In a helium refrigerator a hollow displacer, packed with bronze gauze, is pushed to and fro by a rod. We need the cap for its warm end. It joins rod to displacer, traps the piston seal and lets helium into the gauze.

All lengths are from the displacer's warm end face.

- Displacer: 49.7 mm outside, with an M44 × 1 internal thread 10 mm deep. The 43 mm gauze stack ends 8 mm below the face and must be held there.
- Seal: 46 × 50 × 4 mm, lying against the face.
- Cylinder: 50 mm bore. At the end of the stroke its end wall is 13.6 mm from the face.
- Rod: 8 mm, its shoulder 12 mm from the face, then a 2 mm thread relief and 9 mm of M6 × 1 thread.

The rod pushes and pulls with up to 150 N, 72 times a minute for 10,000 hours. About 2 g/s of dry helium passes, at 6 to 20 bar and near room temperature. One per refrigerator, 600 a year.

The cap sits at the warm end, so it needn't insulate. Aluminium holds the rod's thread well and adds little moving mass. All its main surfaces are round, so it is turned from bar, and the gas holes are drilled in a jig.

The M44 × 1 plug is 8 mm long, so its end just meets the gauze. The 2 mm of it next to the shoulder are a thread relief, which lets the shoulder seat on the displacer. Next comes a 46 mm land, 4.2 mm long, which gives the seal 0.2 mm of play. A 49.4 mm flange closes the groove and stays 0.3 mm off the bore all round. The cap ends at 12 mm, which leaves 1.6 mm to the end wall.

All 9 mm of the rod's thread engage. At 150 N the shear is about 150 / (π × 6 × 9 × 0.5) = 1.8 MPa.

Six 5 mm holes give 118 mm². At 6 bar, 2 g/s flows through them at about 18 m/s. They open into a recess 38 mm wide and 2 mm deep, which spreads the gas over the gauze.

The model, in FreeCAD:

```python
"""Displacer cap."""

from math import cos, radians, sin
import FreeCAD as App
import Part
from FreeCAD import Vector

RUN_OUT, UNDERCUT = 2, 0.5  # thread reliefs
DISP1_D = 49.7
REGEN1_D = 43
CAP_PITCH = 1
CAP_THREAD = 8
LAND_L = 4.2
LAND1_D = 46
CAP1_L, CAP1_HOLE, CAP1_PCD, CAP1_PLENUM = 12, 5, 28, (38, 2)
ROD_THREAD = 6


def disc(d, z0, z1, x=0, y=0):
    return Part.makeCylinder(d / 2, z1 - z0, Vector(x, y, z0))


def rims(shape, *circles):
    """The round edges at the given diameters and heights."""
    return [e for e in shape.Edges if isinstance(e.Curve, Part.Circle)
            and any(abs(2 * e.Curve.Radius - d) < 0.001 and abs(e.Curve.Center.z - z) < 0.001
                    for d, z in circles)]


def circle_of(d, n):
    return [(d / 2 * cos(radians(360 * k / n)), d / 2 * sin(radians(360 * k / n))) for k in range(n)]


def displacer_plug(room, land, d, length):
    """Screws into a displacer below z = 0 and traps the seal on its land."""
    thread = room + CAP_PITCH
    plug = disc(thread, -CAP_THREAD, -RUN_OUT).multiFuse([
        disc(room - UNDERCUT, -RUN_OUT, 0),
        disc(land, 0, LAND_L),
        disc(d, LAND_L, length),
    ]).removeSplitter()
    return plug.makeChamfer(0.7, rims(plug, (thread, -CAP_THREAD), (d, length)))


cap = displacer_plug(REGEN1_D, LAND1_D, DISP1_D - 0.3, CAP1_L)
cap = cap.cut(disc(ROD_THREAD, -CAP_THREAD, CAP1_L))
cap = cap.cut(disc(CAP1_PLENUM[0], -CAP_THREAD, CAP1_PLENUM[1] - CAP_THREAD))
for x, y in circle_of(CAP1_PCD, 6):
    cap = cap.cut(disc(CAP1_HOLE, -CAP_THREAD, CAP1_L, x, y))

result = cap
Part.show(result)
```
